A dam for liquid epoxy, at the back of a ferrule in a fibre plug.

- Datum: the floor of the ferrule's rear entry, lengths rearward.
- The entry is 3.45 x 1.3 mm at its mouth, 2 mm from the floor, and narrows by 0.5° per side inward.
- A flat fibre ribbon, 3.1 x 0.3 mm, passes through the middle and must not be nicked or bent sharply.
- Behind the ferrule, a neighbour leaves a pocket 1.6 high, closed 1.9 mm to one side of the axis and open to the other, ending 3.2 mm from the datum.
- The epoxy cures at 100 °C; the part then stays in place from -10 to 60 °C.
- It is fitted by hand, before the epoxy is poured.
- Needed: 500,000 a year.

The job is to seal round a ribbon and inside a rectangular hole with one soft piece that survives the cure. Silicone does both, and moulds simply round a blade that leaves the ribbon's slot.

The outside is 3.6 x 1.5 mm: 0.15 mm wider and 0.2 mm higher than the entry's mouth, so it is squeezed on all four sides. The slot is the ribbon's own 3.1 x 0.3 mm, and the squeeze closes it on the tape.

It is 2.5 mm long. Squeezed rubber keeps its volume: round the ribbon the free section is 4.47 mm², but the entry leaves 3.47 mm² on average, so its 2 mm take up only 1.55 mm of the part. The other 0.95 mm stands out for the fingers and ends 2.95 mm from the datum, 0.25 mm short of the end of the pocket behind. A 3 mm part looks as if it would fit, but squeezed it would stand out 1.45 mm and run 0.25 mm past that end. Above and below the ribbon there is 0.6 mm of rubber, but only 0.25 mm at its edges, so it must be pushed in straight.

CAD program (CadQuery, mm):

```python
"""Ferrule boot."""

import cadquery as cq

RIBBON_W = 3.1
RIBBON_T = 0.3
ENTRY_W = 3.45
ENTRY_H = 1.3
FERRULE_BOOT_L = 2.5  # free; the squeeze makes it 2.95, and the pocket behind ends at 3.2
FERRULE_BOOT_W, FERRULE_BOOT_H = ENTRY_W + 0.15, ENTRY_H + 0.2  # squeezed in the entry to dam the epoxy

boot = (
    cq.Workplane("YZ")
    .rect(FERRULE_BOOT_W, FERRULE_BOOT_H)
    .rect(RIBBON_W, RIBBON_T)
    .extrude(FERRULE_BOOT_L)
)

result = boot
```
